The last gear of a robot's main drives turns an arm or the whole robot with 1,680 N m, at peak 4,200 N m, at up to 25 rpm in oil. Its pinion has 17 teeth of module 3 and stands 169.5 mm away. Measured from the output face, the pinion's teeth run from 56 to 116 mm, a 160 × 220 × 32 mm taper bearing sits from 22 to 54 mm, and a 140 × 190 × 32 mm one from 158 to 190 mm, with 1 mm before it for a shim; a seal for a 160 mm shaft runs between the face and the first bearing, which has to pass over its track. The arm is held by eight M16 screws on a 108 mm circle, put in from the far end, and centred by a 70 mm sleeve. In one of the three wheels of each robot, a 56 mm cable tube passes through the middle, and a sleeve pressed onto the track carries a 190 mm seal in place of the 160 mm one; there the shim lies on the far side of the second bearing, and the 1 mm before that bearing stays free. Three per robot make 1,800 a year.

Centres of 169.5 mm with a 17-tooth pinion give 96 teeth. At peak they carry 4,200 / 0.144 = 29 kN, estimated at 545 MPa in the root, so the wheel is of 16MnCr5, case hardened and ground.

Wheel and hollow shaft are one piece, so no key or press fit has to carry the torque. At 1,800 a year a drop forging pays: it forms the wide rim without turning most of a bar to chips. It also gives the hollows, 16 mm deep in each side, which leave a 24 mm web under the 56 mm rim.

The 72 mm bore clears the cable tube, and its first 20 mm is 70 mm wide for the sleeve. Eight 17.5 mm holes run the full 190 mm, so the screws can be reached from the far end. The seal's track is ground 0.2 mm under the bearing's bore, so the bearing slides over without scratching it. A 21° cone leads the lip on.

The part in FreeCAD (millimetres):

```python
"""Output wheel."""

import math

import FreeCAD as App
import Part
from FreeCAD import Vector

Z = Vector(0, 0, 1)
LEAD_IN = 0.5
BACKLASH = 0.05  # a mesh, half off each gear: it allows 0.07 less between centres, where run-out takes 0.02 and gears 15 K over their housing 0.03
TRACK_UNDER, SEAL_CONE = 0.2, 20  # a seal's track lies so much under the bore of a bearing that passes over it; the least slope of its lead-in, DIN 3760
CAP_SCREW = {3: (5.5, 2.5, 3.4, 6.5), 5: (8.5, 4, 5.5, 9.5), 6: (10, 5, 6.6, 11), 8: (13, 6, 9, 15),
             10: (16, 8, 11, 18), 12: (18, 10, 13.5, 20), 16: (24, 14, 17.5, 26)}  # ISO 4762, class 12.9: head, key, hole, counterbore


class Ring:
    def __init__(self, bore, outside, width, name):
        self.bore, self.outside, self.width, self.name = bore, outside, width, name


MAIN_BEARING = Ring(160, 220, 32, "taper roller bearing T4DB160")
HUB_BEARING = Ring(140, 190, 32, "taper roller bearing 32928")
MAIN_SEAL = Ring(160, 190, 12, "radial shaft seal FKM")
SHIM = 1  # nominal: a shim is picked or ground on assembly to give the pair of bearings its preload


class Gear:
    def __init__(self, module, teeth, z0, z1):
        self.module, self.teeth, self.z0, self.z1 = module, teeth, z0, z1


OUTPUT_TEETH = Gear(3, 96, 58, 114)
H_FLOOR = 54
H_HUB = 158
H_END = H_HUB + HUB_BEARING.width
SLEEVE_D = 70
OUTPUT_BOLT_R = 54
OUTPUT_BOLTS = 8
OUTPUT_WEB = [(96, 0), (98, 16, 4), (126, 16, 4), (128, 0)]  # radius, depth


def journal(bearing):
    """The seat of a heavily loaded inner ring, ISO 286 n6."""
    return bearing.bore + next(fit for most, fit in ((30, 0.02), (80, 0.03), (120, 0.04), (180, 0.05)) if bearing.bore <= most)


def seal_lead(d, under, start):
    """The cone that leads a seal's lip onto its track."""
    return d - under, d, start + round(under / 2 / math.tan(math.radians(SEAL_CONE)) - 0.5)


def polar(r, angle, z=0):
    return Vector(r * math.cos(math.radians(angle)), r * math.sin(math.radians(angle)), z)


def circle_of(r, count):
    return [polar(r, 360 * k / count) for k in range(count)]


def outline(corners):
    """A polygon of radius and z; a third number rounds that corner."""
    spots = [Vector(c[0], 0, c[1]) for c in corners]
    rounded = []
    for k, (p, corner) in enumerate(zip(spots, corners)):
        if len(corner) > 2:
            radius = corner[2]
            u = (spots[k - 1] - p).normalize()
            v = (spots[(k + 1) % len(spots)] - p).normalize()
            half = u.getAngle(v) / 2
            reach = radius / math.tan(half)
            middle = p + (u + v).normalize() * (radius / math.sin(half) - radius)
            rounded.append((p + u * reach, middle, p + v * reach))
        else:
            rounded.append((p,))
    edges = []
    for here, after in zip(rounded, rounded[1:] + rounded[:1]):
        if len(here) == 3:
            edges.append(Part.Arc(*here).toShape())
        edges.append(Part.LineSegment(here[-1], after[0]).toShape())
    return Part.Face(Part.Wire(edges))


def turned(corners):
    return outline(corners).revolve(Vector(0, 0, 0), Z, 360)


def contour(start, steps, sign=1):
    """Radius and z of each corner, with a lead-in on every edge that faces an end; sign is -1 for a bore."""
    corners, sizes = [], [(sign * s[0] / 2, sign * s[-2] / 2) for s in steps]
    for k, (step, (r0, r1)) in enumerate(zip(steps, sizes)):
        before = r0 - max((max(s) for s in sizes[:k]), default=-math.inf)
        after = r1 - max((max(s) for s in sizes[k + 1:]), default=-math.inf)
        plain, end = r0 == r1 != 0, step[-1]
        corners += [(r0 - LEAD_IN, start), (r0, start + LEAD_IN)] if plain and before > 1.5 * LEAD_IN else [(r0, start)]
        corners += [(r1, end - LEAD_IN), (r1 - LEAD_IN, end)] if plain and after > 1.5 * LEAD_IN else [(r1, end)]
        start = end
    return [(abs(r), z) for r, z in dict.fromkeys(corners)]


def half_section(start, outside, inside):
    return contour(start, outside) + contour(start, inside, -1)[::-1]


def tip_d(gear):
    return gear.module * (gear.teeth + 2)


def gap_angle(module, count, r):
    """Half the angle of a 20 degree involute tooth gap at radius r, in radians."""
    pressure = math.radians(20)
    roll = math.acos(min(module * count / 2 * math.cos(pressure) / r, 1))
    return (math.pi / 2 + BACKLASH / 2 / module) / count + math.tan(roll) - roll - math.tan(pressure) + pressure


def spline(points):
    curve = Part.BSplineCurve()
    curve.interpolate(points)
    return curve.toShape()


def tooth_ring(gear, bore):
    """The teeth as a hob leaves them: involute flanks that run into the path of the hob's corner. A gap lies on x."""
    m, pitch_r, step = gear.module, gear.module * gear.teeth / 2, 360 / gear.teeth
    root = pitch_r - 1.25 * m
    flank = [(root, math.degrees(0.27 * m / pitch_r))]
    for rise in (0.15, 0.4, 0.75, 1.1, 1.5, 1.9, 2.25):
        r = root + rise * m
        run = math.sqrt(r * r - (root + 0.1 * m) ** 2)
        corner = 0.37 * m / pitch_r + math.atan(run / (root + 0.1 * m)) - run / pitch_r
        involute = gap_angle(m, gear.teeth, r) if r > pitch_r * math.cos(math.radians(20)) else 0
        flank.append((r, math.degrees(max(corner, involute))))
    edges = []
    for k in range(gear.teeth):
        turn = k * step
        rising = [polar(r, turn + a, gear.z0) for r, a in flank]
        falling = [polar(r, turn + step - a, gear.z0) for r, a in flank[::-1]]
        edges += [
            spline(rising),
            Part.Arc(rising[-1], polar(tip_d(gear) / 2, turn + step / 2, gear.z0), falling[0]).toShape(),
            spline(falling),
            Part.LineSegment(falling[-1], polar(root, turn + step + flank[0][1], gear.z0)).toShape(),
        ]
    width = gear.z1 - gear.z0
    rim = Part.Face(Part.Wire(edges)).extrude(Z * width)
    return rim.cut(Part.makeCylinder(bore / 2, width, Vector(0, 0, gear.z0)))


def teeth(blank, gear):
    """Turns the blank's rim into teeth."""
    core = tip_d(gear) - 4.6 * gear.module
    rim = turned([(core / 2, gear.z0), (tip_d(gear), gear.z0), (tip_d(gear), gear.z1), (core / 2, gear.z1)])
    return blank.cut(rim).fuse(tooth_ring(gear, core)).removeSplitter()


OUTPUT_SPOTS = circle_of(OUTPUT_BOLT_R, OUTPUT_BOLTS)
MAIN_TRACK, H_TRACK = MAIN_SEAL.bore - TRACK_UNDER, H_FLOOR - MAIN_BEARING.width
# start, outside, inside; steps: (diameter, up to z), or (diameter, diameter, z) for a cone
OUTPUT_WHEEL = (0, [seal_lead(MAIN_TRACK, 7, 0), (MAIN_TRACK, H_TRACK), (journal(MAIN_BEARING), H_FLOOR),
                    (173, OUTPUT_TEETH.z0), (tip_d(OUTPUT_TEETH), OUTPUT_TEETH.z1),
                    (151, H_HUB - SHIM), (journal(HUB_BEARING), H_END)], [(SLEEVE_D, 20), (SLEEVE_D + 2, H_END)])
_, _, hole, _ = CAP_SCREW[16]
OUTPUT_HOLES = [Part.makeCylinder(hole / 2, H_END, p) for p in OUTPUT_SPOTS]


def web_hollows():
    """The forged hollow in each side of the output wheel."""
    hollows = []
    for face, way in ((OUTPUT_TEETH.z0, 1), (OUTPUT_TEETH.z1, -1)):
        (inner, _), (outer, _) = OUTPUT_WEB[0], OUTPUT_WEB[-1]
        corners = [(inner - 1, -5.5), *OUTPUT_WEB[1:-1], (outer + 1, -5.5)]
        hollows.append(turned([(r, face + way * deep, *rest) for r, deep, *rest in corners]))
    return hollows


wheel = turned(half_section(*OUTPUT_WHEEL))
for tool in web_hollows() + OUTPUT_HOLES:
    wheel = wheel.cut(tool)
wheel = teeth(wheel, OUTPUT_TEETH)

result = wheel
Part.show(result)
```
